The right side of a robot's torso needs a cover between chest and back, round the shoulder drive. Measure out from the torso's middle plane, and up from the shoulder axis. The torso's skin is 126 mm out at −298, 148 at −102, 171 at the axis and 184, its widest, at +69. The seams to chest and back run 92 mm out at −298 and 116 at −32, then step to 152 at the axis. The frame's face, 105 mm out, has M4 threads at (±40, −42), (±48, +28) and, to the rear, (50, −269). After this cover is on, an arm link with an 88 mm flange is bolted to the drive, 140 mm out. The shoulder's own cover then swings round the axis, its near side 164 mm out. It swings 170° either way and reaches 90 mm from the axis, where its near side is 171 mm out. 200 a year.

At shoulder height the skin lies 171 mm out, yet the arm's cover begins at 164 mm. The two would overlap by 7 mm, so I sink a round dish of 220 mm diameter into the flank, with its floor 156 mm out. A dish of 140 mm would be too small: just above its rim the skin still stands about 183 mm out, and when the arm is raised straight up its cover passes there at 170 mm, so the two would collide by 13 mm. One of 200 mm would clear the cover, but leave a sharp crest some 5 mm high above and behind the axis. At 220 mm the floor runs out through the skin all round. No part of the flank then stands further out than this floor, which leaves 8 mm to the moving cover wherever it swings.

A 92 mm hole in the floor lets the link's flange through with 2 mm all round, so the flank need not be split. Four of the five screws also stand in this floor, between hole and edge, where the arm hides them. They sit in wells that reach in to the frame, on 2.5 mm floors.

The part is moulded in PC-ABS with a 3 mm wall, and painted. It draws straight outward, and the dish has no wall left to hinder that. Along chest and back the edge keeps 0.3 mm from the seam line. Since the arm goes on later, the arm must come off before this cover does.

The part in FreeCAD (millimetres):

```python
"""Right flank, built as the left one and mirrored. z is up from the floor, with the shoulder axis at y = 0, z = 1372; x = 0 is the torso's middle plane, and the robot faces -y."""

import math
import FreeCAD as App
import Part
from FreeCAD import Vector

HEIGHT = 1760
PITCH_Z, PITCH_X = 1372, 140  # the shoulder's pitch axis and its output face
SHOULDER = {"d": 90, "gear": 31, "flange": 4}


def ring_depth(j):
    """From a module's output face to the face that it is mounted by."""
    return j["gear"] + j["flange"]


CLEAR = {2: 2.4, 2.5: 2.9, 3: 3.4, 4: 4.5, 5: 5.5, 6: 6.6, 8: 9, 10: 11}
COUNTERBORE = {2: 4.4, 2.5: 5.2, 3: 6.5, 4: 8.2, 5: 10.2, 6: 11, 8: 15}
BIG_WALL = 3
SEAM = 0.3
TORSO = [(981, 100, -62, 92, 5), (1020, 113, -83, 110, 4.6), (1074, 126, -107, 126, 4.2), (1130, 130, -115, 130, 4), (1203, 136, -119, 132, 3.8), (1270, 148, -120, 131, 3.6),
         (1320, 160, -118, 127, 3.7), (1379, 171, -107, 121, 3.6), (1416, 180, -91, 115, 3.1), (1441, 184, -67, 109, 2.6), (1457, 160, -43, 104, 2.4), (1474, 118, -18, 98, 2.2), (1492, 64, 2, 88, 2.1)]
TORSO_MID, TORSO_LOW = 15, 984
FLANK_SEAM = [(86, 960, 0), (92, 1074, 300), (103, 1220, 500), (116, 1340, 40), (152, 1371, 8), (152, 1425, 60), (149, 1500, 0)]
DISH_R, DISH_X = 110, 156  # so wide that the floor runs out through the skin, and the raised arm's cover clears it
FLOOR_LEAN = 0.02
SIDE_X = PITCH_X - ring_depth(SHOULDER)
FLANK_SCREWS = [(-40, 1330), (40, 1330), (-48, 1400), (48, 1400), (50, 1103)]
FAR = 900


def peg(place, d, depth, start=0.0, draft=0.0):
    """A round along +x that runs from start to depth below a place."""
    base, length = place + Vector(start, 0, 0), depth - start
    if draft:
        return Part.makeCone(d / 2, d / 2 + length * math.tan(math.radians(draft)), length, base, Vector(1, 0, 0))
    return Part.makeCylinder(d / 2, length, base, Vector(1, 0, 0))


def outline(corners):
    """A flat face at y = -FAR through corners (x, z) or (x, z, radius)."""
    points, stops, edges = [Vector(c[0], -FAR, c[1]) for c in corners], [], []
    for k, (corner, p) in enumerate(zip(corners, points)):
        r = corner[2] if len(corner) > 2 else 0
        if r:
            a, b = (points[k - 1] - p).normalize(), (points[(k + 1) % len(points)] - p).normalize()
            half = a.getAngle(b) / 2
            stops.append((p + a * (r / math.tan(half)), p + (a + b).normalize() * (r / math.sin(half) - r), p + b * (r / math.tan(half))))
        else:
            stops.append((p, None, p))
    for before, (first, middle, last) in zip(stops[-1:] + stops, stops):
        if (first - before[2]).Length > 1e-6:
            edges.append(Part.LineSegment(before[2], first).toShape())
        if middle is not None:
            edges.append(Part.Arc(first, middle, last).toShape())
    return Part.Face(Part.Wire(edges))


def spline(points, first, last):
    """A smooth cubic through points at the parameters 0, 1, 2 and so on, with first and last as its end derivatives."""
    count = len(points)
    start, end = points[0] + first * (1 / 3), points[-1] - last * (1 / 3)
    poles = [p * 6 for p in points[1:-1]]
    poles[0] = poles[0] - start * 1.5
    poles[-1] = poles[-1] - end * 1.5
    pivots = [3.5] + [4.0] * (count - 4) + [3.5]
    for k in range(1, len(poles)):
        poles[k] = poles[k] - poles[k - 1] * (1 / pivots[k - 1])
        pivots[k] -= 1 / pivots[k - 1]
    poles[-1] = poles[-1] * (1 / pivots[-1])
    for k in range(len(poles) - 2, -1, -1):
        poles[k] = (poles[k] - poles[k + 1]) * (1 / pivots[k])
    curve = Part.BSplineCurve()
    curve.buildFromPolesMultsKnots([points[0], start] + poles + [end, points[-1]], [4] + [1] * (count - 2) + [4], [float(k) for k in range(count)], False, 3)
    return curve.toShape()


def section(s, x0, x1, y0, y1, n, mid, slope):
    """The outline across Z at s. n: 2 an ellipse, 6 nearly square. Both halves lean in from mid by slope, the draft."""
    x, half, edges = (x0 + x1) / 2, (x1 - x0) / 2, []
    for turn, high in ((1, y1 - mid), (-1, y0 - mid)):
        lean = min(slope * abs(high), 0.6 * half)
        turns = [k * math.pi / 400 for k in range(401)]
        rise = [abs(math.sin(t)) ** (2 / n) if 0 < k < 400 else 0 for k, t in enumerate(turns)]
        fine = [(x + turn * (half - lean * r) * math.copysign(abs(math.cos(t)) ** (2 / n), math.cos(t)), mid + high * r) for t, r in zip(turns, rise)]
        run = [0]
        for a, b in zip(fine, fine[1:]):
            run.append(run[-1] + math.dist(a, b))
        points, i = [fine[0]], 0
        for k in range(1, 12):
            d = run[-1] * k / 12
            while run[i + 1] <= d:
                i += 1
            points.append([a + (b - a) * (d - run[i]) / (run[i + 1] - run[i]) for a, b in zip(fine[i], fine[i + 1])])
        points.append(fine[-1])
        ways = [Vector(-turn * lean, sign * high, 0).normalize() * (run[-1] / 12) for sign in (1, -1)]
        edges.append(spline([Vector(p[0], p[1], s) for p in points], *ways))
    return Part.Wire(edges)


def rounded(row, depth):
    """Rows that close an end over depth, as a dome."""
    s, x0, x1, y0, y1, n, mid = row
    x, rows = (x0 + x1) / 2, []
    for f in (0.12, 0.2, 0.3, 0.4, 0.5, 0.6, 0.7, 0.8, 0.87, 0.93, 0.97, 0.99, 1):
        rows.append((s + depth * (1 - math.sqrt(1 - f * f)), x + (x0 - x) * f, x + (x1 - x) * f, mid + (y0 - mid) * f, mid + (y1 - mid) * f, n, mid))
    return rows


def even(rows):
    """Rows at even steps, on curves that pass through the given ones and never overshoot them."""
    steps = [math.hypot(b[0] - a[0], max(abs(v - u) for u, v in zip(a[1:5], b[1:5]))) for a, b in zip(rows, rows[1:])]
    rates = [[(v - u) / h for u, v in zip(a, b)] for a, b, h in zip(rows, rows[1:], steps)]
    slopes = [rates[0], *([2 * p * q / (p + q) if p * q > 0 else 0 for p, q in zip(a, b)] for a, b in zip(rates, rates[1:])), rates[-1]]
    out, count = [], min(max(round(sum(steps) / 12), 10), 40)
    for i in range(count):
        s, k = i * sum(steps) / (count - 1), 0
        while k < len(steps) - 1 and s > steps[k]:
            s, k = s - steps[k], k + 1
        t, h = s / steps[k], steps[k]
        out.append([(1 + 2 * t) * (1 - t) ** 2 * a + t * (1 - t) ** 2 * h * p + t * t * (3 - 2 * t) * b + t * t * (t - 1) * h * q for a, b, p, q in zip(rows[k], rows[k + 1], slopes[k], slopes[k + 1])])
    return out


def neighbours(rows):
    return [(rows[max(k - 1, 0)], rows[min(k + 1, len(rows) - 1)]) for k in range(len(rows))]


def laid(rows, wall, dome):
    if wall:
        rows = [(r[0], *(r[i] + wall * math.hypot(1, (b[i] - a[i]) / (b[0] - a[0])) * (1 if i % 2 else -1) for i in range(1, 5)), *r[5:]) for r, (a, b) in zip(rows, neighbours(rows))]
    first, last = rows[0], rows[-1]
    top = last[0] + (1 if wall else 0)
    return even(rounded((first[0] + wall, *first[1:]), dome - wall) + rows[1:-1] + [(top, *last[1:])])


def body(rows, wall=0.0, dome=6, draft=1.5):
    """A smooth solid along Z through rows (z, x0, x1, y0, y1, n, mid); with wall, the room inside it."""
    rows = laid(rows, wall, dome)
    steep = [min(math.hypot(1, max(abs(b[1] - a[1]), abs(b[2] - a[2])) / (b[0] - a[0])), 4) for a, b in neighbours(rows)]
    return Part.makeLoft([section(*r, math.tan(math.radians(draft)) * s) for r, s in zip(rows, steep)], True, False, False, 8)


def front_back(rows, mid=0):
    return [(s, -half, half, front, back, n, mid) for s, half, front, back, n in rows]


def less(solid, tools):
    for tool in tools:
        solid = solid.cut(tool)
    return solid


WELL_FLOOR = 2.5


def well_bosses(places, m, length):
    return [peg(p, COUNTERBORE[m] + 4, length, draft=0.7) for p in places]


def wells(places, m, length):
    return [peg(p, COUNTERBORE[m], length, WELL_FLOOR, 0.7).fuse(peg(p, CLEAR[m], WELL_FLOOR + 1, -0.5)) for p in places]


def torso(wall=0.0):
    low = TORSO_LOW + wall
    corners = [(TORSO_MID, low), (TORSO_MID + 200, low + 200 * FLOOR_LEAN), (TORSO_MID + 200, HEIGHT), (TORSO_MID - 200, HEIGHT), (TORSO_MID - 200, low + 200 * FLOOR_LEAN)]
    drafted = Part.Face(Part.makePolygon([Vector(-FAR, y, z) for y, z in corners + corners[:1]]))
    return body(front_back(TORSO, TORSO_MID), wall).common(drafted.extrude(Vector(2 * FAR, 0, 0)))


def make_left_flank():
    axis = Vector(DISH_X, 0, PITCH_Z)
    dish = peg(axis, 2 * (DISH_R + BIG_WALL), 40, -BIG_WALL, 3)
    places = [Vector(SIDE_X, y, z) for y, z in FLANK_SCREWS]
    bosses = well_bosses(places, 4, DISH_X - SIDE_X - 1)
    middle = outline([*((x + SEAM, z, r) for x, z, r in FLANK_SEAM), (-FAR, 1500), (-FAR, 960)]).extrude(Vector(0, 2 * FAR, 0))
    room = less(torso(BIG_WALL), [dish, *bosses])
    under = less(middle, bosses)
    over = [peg(axis, 2 * DISH_R, 40, draft=3).fuse(peg(axis, SHOULDER["d"] + 2, 1, -BIG_WALL - 0.5)), *wells(places, 4, 60)]
    return less(torso(), [room, under, *over])


result = make_left_flank().mirror(Vector(0, 0, 0), Vector(1, 0, 0))
Part.show(result)
```
